- Carries a camera mast behind a wooden game box. Datum: the wall's outer face, below the mast's middle, at the height of its foot; y away from the wall, z up.
- Wall: 7 mm pine, flat, with M4 threaded inserts at x = ±22, z = -18 and z = +31.
- Mast: 20 × 20 mm slotted profile, axis at y = 15, its core tapped M5 from below, 15 mm deep.
- Three steel angles with 20 mm legs stand at the mast's left, right and back. Each takes an M5 × 8 countersunk screw downward, 20 mm from the mast's axis; the steel is 3 mm thick.
- Load: people lift the 1.9 kg game by the mast, which gives 19 N and 3 N m toward the box.
- The table is 48 mm below the datum.
- Rooms at 10 to 30 °C; 20 a year.

A foot on the wall and a shelf under the mast make an L. At 20 a year it is printed in PLA, on the face that lies against the wall. Shelf and ribs then rise straight up and need no supports.

The shelf is 70 mm wide and 48 mm deep, which holds all three angles with 3 mm to spare at the back. It is 8 mm thick, so that 6 mm threaded inserts fit for the angles' screws. A 5.5 mm hole lets an M5 screw up into the mast's core.

The foot is 5 mm thick, so the mast's face rests against it. It is 65 mm high to reach both rows of wall screws. The upper row clears the angles, and the lower row is reached from under the shelf.

The layers lie parallel to the wall, so lifting pulls them apart at the shelf's root. There 3 N m gives 3000/(70 × 8²/6) = 4 MPa, taken as solid. Two 4 mm ribs below help. The print is only partly filled, so a lifting trial must confirm it.

CAD program (build123d, mm):

```python
"""Mast bracket. y = 0 lies on the back wall, z = 0 is the shelf that the mast stands on."""

from build123d import *

M4_CLEAR = 4.5
M5_CLEAR = 5.5
PROFILE = 20
MAST_Z = 48
ANGLE_HOLE = 10
FOOT_W, FOOT_T, FOOT_LOW, FOOT_HIGH, FOOT_R = 70, 5, 22, 87, 5      # mast bracket
SHELF_T, SHELF_OUT, RIB_T = 8, 48, 4
FOOT_HOLES = [(x, z) for x in (-22, 22) for z in (30, 79)]
BRACKET_REACH = PROFILE / 2 + ANGLE_HOLE
SHELF_INSERTS = [(-BRACKET_REACH, 0), (BRACKET_REACH, 0), (0, BRACKET_REACH)]

low, high, mast = FOOT_LOW - MAST_Z, FOOT_HIGH - MAST_Z, FOOT_T + PROFILE / 2
with BuildPart() as bracket:
    with BuildSketch(Plane.XZ):
        with Locations((0, (low + high) / 2)):
            RectangleRounded(FOOT_W, high - low, FOOT_R)
    extrude(amount=-FOOT_T)
    with BuildSketch() as shelf:
        Rectangle(FOOT_W, SHELF_OUT, align=(Align.CENTER, Align.MIN))
        fillet(shelf.vertices().group_by(Axis.Y)[-1], FOOT_R)
    extrude(amount=-SHELF_T)
    with BuildSketch(Plane.YZ.offset(-FOOT_W / 2), Plane.YZ.offset(FOOT_W / 2 - RIB_T)):
        Polygon((FOOT_T, -SHELF_T), (FOOT_T, low + FOOT_R), (SHELF_OUT - 2 * FOOT_R, -SHELF_T), align=None)
    extrude(amount=RIB_T)
    with Locations(*[Location((x, FOOT_T, z - MAST_Z), (-90, 0, 0)) for x, z in FOOT_HOLES]):
        Hole(M4_CLEAR / 2, FOOT_T)
    with Locations((0, mast, 0)):
        Hole(M5_CLEAR / 2, SHELF_T)
        with Locations(*SHELF_INSERTS):
            Hole(6 / 2, SHELF_T)

result = bracket.part
```
